- Middle layer of a small steering servo: carries motor, angle sensor and gears, and keeps gears and electronics apart.
- Datum: middle of the servo's underside, x toward the output, z up.
- Neighbouring cases meet it at z 3.3 and 15, about 40.5 × 21. The upper one, its wall 1.1 thick, holds the upper ends of gear pins and output shaft, and is set by this part. Four 2 mm screws pass at (±17.5, ±7.8).
- Motor, 15 × 13.5: face at z 17.4, axis (−10.5, 0), 6 mm pilot, two M1.6 screws at y ±5.2.
- At (11.3, 0): bearing 10 × 2.5 from z 10.9; below it a 10 mm square sensor, 4 mm pilot, ears at z 7.9, screws at y ±6.9.
- Gear pins: 1.16 at (−4.49, 3.68), seat z 20.9; 1.49 at (−1.33, −2.62), seat z 18.4; a 3 × 2.6 bush at (2.55, 3.45), top z 13.35, loaded with 100 N.
- Wheels: 15.3 across above z 13.65 at the output; 11.8 across, z 18.8 to 20.8, over the bush.
- Circuit board's top at z 3.5.
- Seats of motor, pins and bush: position tolerance 0.04, from the bearing's seat.
- Lead grommet, 5.2 × 2.8, in the end wall by the output, at y −3.8, z 4.
- 20,000 a year.

The seats of motor, pins and bearing set the gears' centre distances, so they belong in one piece. At 20,000 a year that piece is moulded, in PA6-GF30 for stiffness, and cored from both sides, with 0.5° of draft on all but seats, holes and short faces. The seats' core pins are reset after the first shots, to hold the 0.04.

The deck is 1.2 mm thick and stepped. It drops to z 13.4 as a well for the output wheel and rises to 18.6 as a tower over the motor, whose pilot and screws it takes. The pins stand in 3.4 mm bosses. The tallest boss is cut back where the 11.8 mm wheel passes, which leaves only about 0.4 mm beside the pin's hole: the weak spot.

The bearing's seat is 0.05 under size and relieved under the inner ring. The loaded bush gets a 4.8 mm boss below the deck. Outer walls are 1.3 mm, the tower's about 0.8. A 0.7 mm lip on top sets the upper case, with 0.03 of play a side. Four ribs reach down to the board, and a notch with a slot behind the wall traps the grommet.

The part in FreeCAD (millimetres):

```python
"""Middle case."""

import math
import FreeCAD as App
import Part
from FreeCAD import Vector

LENGTH, WIDTH, HEIGHT = 40.5, 21, 26.5
CORNER_R = 1.8
DRAFT = 0.5
LOWER_SEAM, UPPER_SEAM = 3.3, 15
SEAM_CHAMFER = 0.15
WALL = 1.1
BODY_WALL = 1.3
DECK = 1.2
COVE_R = 0.4
LIP_HEIGHT, LIP_WALL, LIP_PLAY, DECK_LIP_PLAY = 0.7, 0.8, 0.05, 0.03
RIB, LEAD_IN, BORE_EDGE = 1, 0.3, 0.15
DECK_LIP_X0 = -4.5
DECK_LIP_X1 = 14.8
DECK_LIP_Y = 3.9
END_LIP_Y = 4.4
LOW_DECK = 13.4  # the last mesh lies in a well under the upper seam
OUTPUT_X, MOTOR_X = 11.3, -10.5
MESH_A = (0.3, 10, 37, 0.4)
MESH_B = (0.3, 9, 38, 0.45)
MESH_C = (0.3, 10, 38, 0.4)
MESH_F = (0.4, 10, 37, 0.4)
A_ANGLE, C_ANGLE = 31.5, 158.5  # pin A as seen from the motor, pin C from the output
TIP_ROOM = 0.15
SEAT_A = 20.9
SEAT_B = 18.4
SEAT_C = 13.35
END_PLAY = 0.05
BORE_A, BORE = 1.2, 1.5
PIN_A_D, PIN_D = BORE_A - 0.04, BORE - 0.01
PIN_PRESS = 0.012
PIN_CHAMFER = 0.2
PIN_A_FOOT = 18.4
PIN_B_FOOT = 14.9
PIN_SEAT_D = 3.4
BUSH_D = 3
BUSH_PROUD = 0.1
BUSH_PRESS = 0.03
BUSH_BOSS_D = 4.8
DECK_BUSH_LENGTH = 2.6
BEARING = (6, 10, 2.5)
LOWER_BEARING_Z = 10.9
SEAT_PRESS = 0.05
MOTOR_D = 15
MOTOR_FACE = 17.4
MOTOR_PILOT_D = 6
PILOT_PLAY = 0.03
MOTOR_SCREW_Y = 5.2
MOTOR_SCREW_D = 1.6
TOWER_D, POCKET_PLAY = 16.9, 0.2
PARTITION_X, PARTITION_FOOT = 4.2, 5
POT_DECK = 9.95
POT_PILOT_D = 4
POT_SCREW_Y = 6.9
POT_EAR_TOP = 7.9
POT_BOSS_D = 3.3
POT_SCREW_D = 1.6
SCREW_X = 17.5
SCREW_Y = 7.8
SCREW_D = 2
SCREW_CLEAR_D = 2.2
PILOT_SHARE = 0.8
POST_D = 3.8
BOARD_THICK = 0.8
BOARD_Z = 2.7
BOARD_RIB_X = 14
BOARD_RIB_Y = 7.3
CORE_D = 1.4
LEAD_Y, LEAD_Z = -3.8, 4
GROMMET_WIDTH = 5.2
GROMMET_HEIGHT = 2.8
GROMMET_FLANGE = 0.8
GROMMET_SQUEEZE = 0.15


def toward(centre, distance, angle):
    return (centre[0] + distance * math.cos(math.radians(angle)), centre[1] + distance * math.sin(math.radians(angle)))


def bearing_of(a, b):
    return math.degrees(math.atan2(b[1] - a[1], b[0] - a[0]))


def centre_distance(mesh):
    return mesh[0] * (mesh[1] + mesh[2]) / 2


def pinion_of(mesh):
    return mesh[0], mesh[1], mesh[3]


def wheel_of(mesh):
    return mesh[0], mesh[2], -mesh[3]


def tip_d(module, count, shift):
    return module * (count + 2 + 2 * shift)


def third_corner(a, from_a, b, from_b):
    """The point on the right of a to b that lies at these distances from both."""
    base = math.dist(a, b)
    return toward(a, from_a, bearing_of(a, b) - math.degrees(math.acos((from_a**2 + base**2 - from_b**2) / (2 * from_a * base))))


MOTOR_AT, OUTPUT_AT = (MOTOR_X, 0), (OUTPUT_X, 0)
A_AT = toward(MOTOR_AT, centre_distance(MESH_A), A_ANGLE)
C_AT = toward(OUTPUT_AT, centre_distance(MESH_F), C_ANGLE)
B_AT = third_corner(A_AT, centre_distance(MESH_B), C_AT, centre_distance(MESH_C))
SCREWS = [(sx * SCREW_X, sy * SCREW_Y) for sx in (-1, 1) for sy in (-1, 1)]
MOTOR_SCREWS = [(MOTOR_X, side * MOTOR_SCREW_Y) for side in (-1, 1)]
POT_SCREWS = [(OUTPUT_X, side * POT_SCREW_Y) for side in (-1, 1)]
HIGH_DECK = MOTOR_FACE + DECK
BOARD_TOP = BOARD_Z + BOARD_THICK
PIN_C_FOOT = SEAT_C - DECK_BUSH_LENGTH - PIN_CHAMFER
INNER_END = LENGTH / 2 - BODY_WALL
NOTCH_TOP = LEAD_Z + GROMMET_HEIGHT / 2 - GROMMET_SQUEEZE
GROMMET_X = INNER_END - GROMMET_FLANGE - END_PLAY


def lean(z):
    """How far the draft has drawn the walls in from the lower seam."""
    return abs(z - LOWER_SEAM) * math.tan(math.radians(DRAFT))


def case_outline(z, inset=0.0):
    inset += lean(z)
    r = max(CORNER_R - inset, 0.3)
    x, y = LENGTH / 2 - inset - r, WIDTH / 2 - inset - r
    centres = [(x, y), (-x, y), (-x, -y), (x, -y)]
    arcs = [Part.makeCircle(r, Vector(cx, cy, z), Vector(0, 0, 1), 90 * i, 90 * i + 90) for i, (cx, cy) in enumerate(centres)]
    edges = []
    for arc, following in zip(arcs, arcs[1:] + arcs[:1]):
        edges += [arc, Part.makeLine(arc.valueAt(arc.LastParameter), following.valueAt(following.FirstParameter))]
    return Part.Wire(edges)


def edges_at(shape, z):
    return [e for e in shape.Edges if abs(e.CenterOfMass.z - z) < 1e-4]


def circles(z, places, d, height, taper=0):
    """Round bars that stand on z; a positive taper narrows them upward."""
    if not taper:
        return [Part.makeCylinder(d / 2, height, Vector(x, y, z)) for x, y in places]
    top_r = d / 2 - height * math.tan(math.radians(taper))
    return [Part.makeCone(d / 2, top_r, height, Vector(x, y, z)) for x, y in places]


def rectangle(z, x0, x1, y0, y1):
    return Part.makePolygon([Vector(x0, y0, z), Vector(x1, y0, z), Vector(x1, y1, z), Vector(x0, y1, z), Vector(x0, y0, z)])


def strips(z, height, *boxes, taper=0):
    """Rectangular bars that stand on z, each as x0, x1, y0, y1."""
    bars = []
    inset = height * math.tan(math.radians(taper))
    for x0, x1, y0, y1 in boxes:
        x0, x1 = sorted((x0, x1))
        y0, y1 = sorted((y0, y1))
        if taper:
            top = rectangle(z + height, x0 + inset, x1 - inset, y0 + inset, y1 - inset)
            bars.append(Part.makeLoft([rectangle(z, x0, x1, y0, y1), top], True, True))
        else:
            bars.append(Part.makeBox(x1 - x0, y1 - y0, height, Vector(x0, y0, z)))
    return bars


def lead_in(at, z, d, way, size=LEAD_IN):
    """The chamfer at a hole's mouth; way is 1 where the hole goes up from z."""
    return Part.makeCone(d / 2 + size, d / 2, size, Vector(at[0], at[1], z), Vector(0, 0, way))


def drive_room():
    """The room under the gear deck, with the posts, bosses and ribs standing in it."""
    under, pocket_d, web_x = UPPER_SEAM - DECK, MOTOR_D + POCKET_PLAY, MOTOR_X + PARTITION_X
    room = Part.makeLoft([case_outline(LOWER_SEAM, BODY_WALL), case_outline(under, BODY_WALL)], True, True)
    room = room.makeFillet(COVE_R, edges_at(room, under))
    room = room.cut(strips(LOW_DECK - DECK, HEIGHT, (web_x + RIB / 2, LENGTH, -WIDTH, WIDTH)))
    room = room.cut(circles(LOWER_SEAM, SCREWS, POST_D, under - LOWER_SEAM, -DRAFT))
    # The partition: a straight web that bulges around the motor
    partition_height = under - PARTITION_FOOT
    bulge = circles(PARTITION_FOOT, [MOTOR_AT], pocket_d + 2 * RIB, partition_height, -DRAFT)[0]
    bulge = bulge.common(strips(0, HEIGHT, (web_x + RIB / 2, LENGTH, -WIDTH, WIDTH))[0])
    web = strips(PARTITION_FOOT, partition_height, (web_x, web_x + RIB, -WIDTH / 2, WIDTH / 2), taper=-DRAFT)[0]
    room = room.cut(web).cut(bulge)
    pocket = Part.makeCone(pocket_d / 2 + lean(MOTOR_FACE) - lean(PARTITION_FOOT), pocket_d / 2, MOTOR_FACE - PARTITION_FOOT, Vector(MOTOR_X, 0, PARTITION_FOOT))
    room = room.fuse(pocket).removeSplitter()
    room = room.cut(circles(POT_DECK, [OUTPUT_AT], BEARING[1] + 2 * RIB, under - POT_DECK))
    room = room.cut(circles(PIN_C_FOOT - LIP_WALL, [C_AT], BUSH_BOSS_D, under - PIN_C_FOOT + LIP_WALL))
    room = room.cut(circles(POT_EAR_TOP, POT_SCREWS, POT_BOSS_D, under - POT_EAR_TOP, -DRAFT))
    ties = [(OUTPUT_X - RIB / 2, OUTPUT_X + RIB / 2, side * POT_SCREW_Y, side * WIDTH / 2) for side in (-1, 1)]
    room = room.cut(strips(POT_EAR_TOP, under - POT_EAR_TOP, *ties, taper=-DRAFT))
    ribs = [(x - RIB / 2, x + RIB / 2, side * BOARD_RIB_Y, side * WIDTH / 2) for x in (-BOARD_RIB_X, BOARD_RIB_X) for side in (-1, 1)]
    room = room.cut(strips(BOARD_TOP, under - BOARD_TOP, *ribs, taper=-DRAFT))
    # The rib that reaches over the grommet's flange and down behind it
    rib_foot = LEAD_Z + CORE_D / 2 + TIP_ROOM
    rib = (GROMMET_X - END_PLAY - RIB, LENGTH / 2, LEAD_Y - RIB / 2, LEAD_Y + RIB / 2)
    room = room.cut(strips(rib_foot, under - rib_foot, rib, taper=-DRAFT))
    return room.removeSplitter()


def lead_notch(z, height):
    return strips(z, height, (GROMMET_X - END_PLAY, LENGTH, LEAD_Y - GROMMET_WIDTH / 2, LEAD_Y + GROMMET_WIDTH / 2))


def make_middle_case():
    side_y, end_x = (size / 2 - lean(UPPER_SEAM) - WALL - DECK_LIP_PLAY - LIP_WALL for size in (WIDTH, LENGTH))
    case = Part.makeLoft([case_outline(LOWER_SEAM), case_outline(UPPER_SEAM)], True, True)
    case = case.makeChamfer(SEAM_CHAMFER, edges_at(case, LOWER_SEAM) + edges_at(case, UPPER_SEAM))
    # The lip that sets the top case, the well of the last mesh, and the deck's bosses
    lip = Part.Face(case_outline(UPPER_SEAM, WALL + DECK_LIP_PLAY)).extrude(Vector(0, 0, LIP_HEIGHT))
    lip = lip.makeChamfer(LEAD_IN, edges_at(lip, UPPER_SEAM + LIP_HEIGHT))
    corners = [(sx * DECK_LIP_X1, sx * LENGTH, sy * (END_LIP_Y + RIB), sy * WIDTH) for sx in (-1, 1) for sy in (-1, 1)]
    lip = lip.cut(strips(UPPER_SEAM, LIP_HEIGHT, (DECK_LIP_X0, end_x, -side_y, side_y), (0, LENGTH, -DECK_LIP_Y, DECK_LIP_Y), *corners))
    case = case.fuse(lip).removeSplitter()
    well = strips(LOW_DECK, UPPER_SEAM - LOW_DECK, (DECK_LIP_X0, DECK_LIP_X1, -side_y, side_y))
    well += circles(LOW_DECK, [OUTPUT_AT], tip_d(*wheel_of(MESH_F)) + 2 * TIP_ROOM, UPPER_SEAM - LOW_DECK)
    case = case.cut(well)
    for at, d, top in ((MOTOR_AT, TOWER_D, HIGH_DECK), (B_AT, PIN_SEAT_D, SEAT_B), (A_AT, PIN_SEAT_D, SEAT_A)):
        case = case.fuse(circles(LOW_DECK, [at], d, top - LOW_DECK, DRAFT)).removeSplitter()
    for at, gear in ((C_AT, wheel_of(MESH_C)), (B_AT, pinion_of(MESH_C))):
        case = case.cut(circles(SEAT_B, [at], tip_d(*gear) + 2 * TIP_ROOM, SEAT_A - SEAT_B))
    case = case.cut(circles(SEAT_C - BUSH_PROUD, [C_AT], tip_d(*pinion_of(MESH_F)) + 2 * TIP_ROOM, LOW_DECK - SEAT_C + BUSH_PROUD))
    case = case.cut(drive_room()).removeSplitter()
    # Bearing seat, relieved under the inner ring, and the sensor's pilot, which one core pin forms
    case = case.cut(circles(LOWER_BEARING_Z, [OUTPUT_AT], BEARING[1] - SEAT_PRESS, BEARING[2]))
    case = case.cut(lead_in(OUTPUT_AT, LOW_DECK, BEARING[1] - SEAT_PRESS, -1))
    case = case.cut(circles(LOWER_BEARING_Z - TIP_ROOM, [OUTPUT_AT], sum(BEARING[:2]) / 2, TIP_ROOM))
    case = case.cut(circles(POT_DECK, [OUTPUT_AT], POT_PILOT_D + PILOT_PLAY, LOWER_BEARING_Z - POT_DECK))
    case = case.cut(circles(POT_EAR_TOP, POT_SCREWS, PILOT_SHARE * POT_SCREW_D, LOW_DECK - LIP_WALL - POT_EAR_TOP))
    # Seats of the gear pins
    for at, d, foot, seat in ((A_AT, PIN_A_D, PIN_A_FOOT, SEAT_A), (B_AT, PIN_D, PIN_B_FOOT, SEAT_B)):
        case = case.cut(circles(foot, [at], d - PIN_PRESS, seat - foot))
        case = case.cut(lead_in(at, seat, d - PIN_PRESS, -1, BORE_EDGE))
    case = case.cut(circles(PIN_C_FOOT, [C_AT], BORE + POCKET_PLAY, SEAT_C - PIN_C_FOOT))
    case = case.cut(circles(SEAT_C - DECK_BUSH_LENGTH, [C_AT], BUSH_D - BUSH_PRESS, DECK_BUSH_LENGTH))
    case = case.cut(lead_in(C_AT, SEAT_C - BUSH_PROUD, BUSH_D - BUSH_PRESS, -1))
    # The motor's pilot and the screw holes
    case = case.cut(circles(MOTOR_FACE, [MOTOR_AT], MOTOR_PILOT_D + PILOT_PLAY, DECK))
    case = case.cut(lead_in(MOTOR_AT, MOTOR_FACE, MOTOR_PILOT_D + PILOT_PLAY, 1))
    case = case.cut(circles(MOTOR_FACE, MOTOR_SCREWS, MOTOR_SCREW_D + SCREW_CLEAR_D - SCREW_D, DECK))
    case = case.cut(circles(LOWER_SEAM, SCREWS, SCREW_CLEAR_D, UPPER_SEAM - LOWER_SEAM))
    # The lead's notch, and the slot between wall and rib that traps the grommet's flange
    case = case.cut(lead_notch(LOWER_SEAM, NOTCH_TOP - LOWER_SEAM))
    flange = (GROMMET_X - END_PLAY, INNER_END - lean(NOTCH_TOP) - LIP_PLAY, LEAD_Y - GROMMET_WIDTH / 2, LEAD_Y + GROMMET_WIDTH / 2)
    case = case.cut(strips(NOTCH_TOP, GROMMET_FLANGE + 2 * GROMMET_SQUEEZE, flange))
    return case.removeSplitter()


result = make_middle_case()
Part.show(result)
```
